- The left half of a drone's elevator. The servo drives only the right half; a tube passes the motion on.
- Datum: x left from the centre plane, y aft of the nose, z up, in mm.
- Tailplane: hinge line at y 1,135, rear edge 0.75 ahead of it at y 1,134.25, 9 thick about z 93, its wall undercut by 15° from the top edge. A 0.075 film tape along the top is the hinge. The half span ends at x 290.
- Tail cone: about 27 to the left at the hinge; stay clear of it.
- Joining tube: 3.2 square, centred at y 1,142.6, z 91.1, reaching x 152.5; laid in from below and glued.
- Throw: 20° up and down.
- In a 25 m/s dive: about 3.4 N of air load and 0.04 N m about the hinge.
- Outdoors; 1,500 a year.

A small surface far behind the balance point has to be light, and 3.4 N asks little of it. It is solid bead foam at 30 g/l, moulded and painted.

It runs from x 31, about 4 clear of the tail cone, to a round tip at x 290. The chord is 43 from the hinge line; the foam starts 0.75 behind that line, which leaves a gap of 1.5 under the tape. Thickness falls in straight lines from 9 at the hinge to 3 at the trailing edge, about as thin as beads fill well.

The front face slopes back 15° from the top edge. With the tailplane's own 15° that opens a 30° wedge, enough for 20° downward.

The joining tube lies in a groove 3.2 wide and about 3.7 deep, open below so that the mould can form it. It leaves 4.3 of foam above the tube. Over 121 mm of length, the glue passes 0.04 N m easily.

The model, in CadQuery:

```python
"""Elevator left."""

import math
import cadquery as cq

EDGE = 3  # trailing edges
TAIL_Z = 93
TAIL_SPAN = 580
ELEVATOR_Y, ELEVATOR_CHORD, TAIL_HINGE_THICK = 1135, 43, 9
ELEVATOR_X = 31
ELEVATOR_JOINER, ELEVATOR_JOINER_AT = (3.2, 0.35, 305), (ELEVATOR_Y + 7.6, 91.1)  # square tube: side, wall, length
HINGE_GAP = 1.5
HINGE_BEVEL = 15


def tip_steps():
    """Along a round tip: how far out, and how far drawn in, both from 0 to 1."""
    last = math.radians(72)
    return [(math.sin(last * k / 14) / math.sin(last), (1 - math.cos(last * k / 14)) / (1 - math.cos(last))) for k in range(15)]


def section(shrink=1):
    """The elevator's outline in y and z, from the hinge line to the trailing edge."""
    tail = ELEVATOR_Y + ELEVATOR_CHORD
    edge = EDGE / 2
    hinge = edge + (TAIL_HINGE_THICK / 2 - edge) * shrink
    return [(tail, TAIL_Z + edge), (ELEVATOR_Y, TAIL_Z + hinge), (ELEVATOR_Y, TAIL_Z - hinge), (tail, TAIL_Z - edge)]


def make_elevator_left():
    end = TAIL_SPAN / 2 - 14
    elevator = cq.Workplane("YZ", origin=(ELEVATOR_X, 0, 0)).polyline(section()).close().extrude(end - ELEVATOR_X)

    # round tip
    tip = cq.Solid.makeLoft([
        cq.Wire.makePolygon([cq.Vector(end + 14 * out, y, z) for y, z in section(1 - 0.8 * drawn)], close=True)
        for out, drawn in tip_steps()
    ])
    elevator = elevator.union(cq.Workplane(obj=tip))

    # all that lies behind the bevel of the control surface
    edge, depth = HINGE_GAP / 2, 40
    lean = math.tan(math.radians(HINGE_BEVEL))
    behind_hinge = (
        cq.Workplane("YZ", origin=(0, ELEVATOR_Y, TAIL_Z + TAIL_HINGE_THICK / 2))
        .polyline([(edge - 2 * lean, 2), (edge + depth * lean, -depth), (150, -depth), (150, depth), (edge - 2 * lean, depth)])
        .close()
        .extrude(400)
    )
    elevator = elevator.intersect(behind_hinge)

    # slot for the joiner, open below
    side, _, length = ELEVATOR_JOINER
    y, z = ELEVATOR_JOINER_AT
    top = z + side / 2
    slot = (
        cq.Workplane("XY", origin=(0, y - side / 2, 80))
        .box(length / 2, side, top - 80, centered=False)
    )
    return elevator.cut(slot)


result = make_elevator_left()
```
